Solderers look through this part at work held on a small bench stand. It must magnify 2 to 3 times, with a clear view at least 40 mm across, and give the fingers an edge to aim it by. It is fixed into a steel socket 9.5 mm across, whose 7.5 mm bore is 8.5 mm deep from its mouth, the datum, with a countersink 8.3 mm wide. The socket sits at the end of a jointed arm on a stand that tips easily, so the part should weigh no more than 20 g. It is wiped often and used indoors, near a soldering iron but not touching it. 100,000 are needed a year.

Weight at the end of an arm rules out glass in a metal ring. Clear acrylic, injection moulded, makes lens, rim and mounting in one piece of about 14 g.

Both faces have a radius of 162 mm. With an index of 1.49 the focal length is 162 / (2 × 0.49) = 165 mm, so the lens magnifies 1 + 250 / 165 = 2.5 times. It is 49.5 mm across, 2 mm thick at its edge and 5.8 mm in the middle. The rim is 57 mm outside and 5.5 mm deep, drafted both ways from its middle so that two mould halves part cleanly.

A 9.2 mm boss carries a spigot 7.3 mm across and 8 mm long, which leaves 0.1 mm all round for glue. Solid, the boss would be the thickest lump, cool last and sink, so a 3.4 mm core runs 15 mm in, as far as the rim.

Acrylic scratches, and the crown stands 0.15 mm proud of the rim on each face, so it should not be laid on a gritty bench.

Sun through a window is a fire hazard: the lens gathers it to a spot about 165 mm away, hot enough to set paper alight. Nothing on the part prevents this, so the stand must be sold with a warning to cover the lens or keep it out of the sun when not in use.

The model, in CadQuery:

```python
"""Lens. A biconvex lens within a rounded rim, with a boss and a spigot toward -x.

The origin is the middle of the lens; the socket's mouth, the brief's datum, meets the boss at x = -35.
"""

from math import atan2, cos, pi, radians, sin, sqrt, tan
import cadquery as cq

DRAFT = 2
RIM_D, RIM_H, RIM_R, RIM_INNER_R, BOSS_D, BOSS_START, BOSS_END = 57, 5.5, 1.6, 1, 9.2, 26, 35
LENS_D = 49.5
LENS_EDGE, LENS_R, LENS_BLEND = 2, 162, 0.4  # a focal length of 165 mm, for 2.5 times
SPIGOT_D, SPIGOT_L, SPIGOT_R = 7.3, 8, 0.5
CORE_D, CORE_DEPTH = 3.4, 15  # the boss is cored as far as the rim, for an even wall


def boss_core():
    return (
        cq.Workplane("YZ", origin=(-BOSS_END - SPIGOT_L, 0, 0))
        .circle(CORE_D / 2)
        .extrude(CORE_DEPTH, taper=1)
        .faces(">X")
        .edges()
        .fillet(CORE_D / 3)
    )


inner, top = LENS_D / 2, RIM_H / 2
draft = radians(DRAFT)
lean, rise = top * tan(draft), sqrt(LENS_R**2 - inner**2) - LENS_EDGE / 2


def polar(center, radius, angle):
    return (center[0] + radius * cos(angle), center[1] + radius * sin(angle))


def below(point):
    return (point[0], -point[1])


def rim_corner(x, side, radius):
    """The wall end, middle and top end of a rounded rim corner; side points into the rim."""
    center = (x + side * radius * tan(pi / 4 - draft / 2), top - radius)
    angles = (draft, pi / 4 + draft / 2, pi / 2)
    return [(center[0] - side * radius * cos(a), center[1] + radius * sin(a)) for a in angles]


in_wall, in_mid, in_top = rim_corner(inner + lean, 1, RIM_INNER_R)
out_wall, out_mid, out_top = rim_corner(RIM_D / 2 - lean, -1, RIM_R)

# the blend touches the drafted wall of the rim and the face of the glass
a, b = inner - LENS_BLEND * cos(draft), rise + LENS_BLEND * sin(draft)
k = a * sin(draft) + b * cos(draft)
t = sqrt(k**2 - a**2 - b**2 + (LENS_R + LENS_BLEND) ** 2) - k
blend = (a + t * sin(draft), b + t * cos(draft) - rise)
slope = atan2(blend[1] + rise, blend[0])
blend_wall = polar(blend, LENS_BLEND, -draft)
blend_mid = polar(blend, LENS_BLEND, (slope - pi - draft) / 2)
glass_end = polar((0, -rise), LENS_R, slope)
glass_mid = polar((0, -rise), LENS_R, (slope + pi / 2) / 2)

lens = (
    cq.Workplane("XZ")
    .moveTo(0, LENS_R - rise)
    .threePointArc(glass_mid, glass_end)
    .threePointArc(blend_mid, blend_wall)
    .lineTo(*in_wall)
    .threePointArc(in_mid, in_top)
    .lineTo(*out_top)
    .threePointArc(out_mid, out_wall)
    .lineTo(RIM_D / 2, 0)
    .lineTo(*below(out_wall))
    .threePointArc(below(out_mid), below(out_top))
    .lineTo(*below(in_top))
    .threePointArc(below(in_mid), below(in_wall))
    .lineTo(*below(blend_wall))
    .threePointArc(below(blend_mid), below(glass_end))
    .threePointArc(below(glass_mid), (0, rise - LENS_R))
    .close()
    .revolve(360, (0, 0, 0), (0, 1, 0))
)

boss_end = cq.Workplane("YZ", origin=(-BOSS_END, 0, 0))
boss = (
    boss_end.circle(BOSS_D / 2).extrude(BOSS_END - BOSS_START)
    .union(boss_end.circle(SPIGOT_D / 2).extrude(-SPIGOT_L))
    # the root of the spigot
    .edges(cq.selectors.RadiusNthSelector(0)).edges(">X").fillet(SPIGOT_R)
)

result = lens.union(boss).cut(boss_core())
```
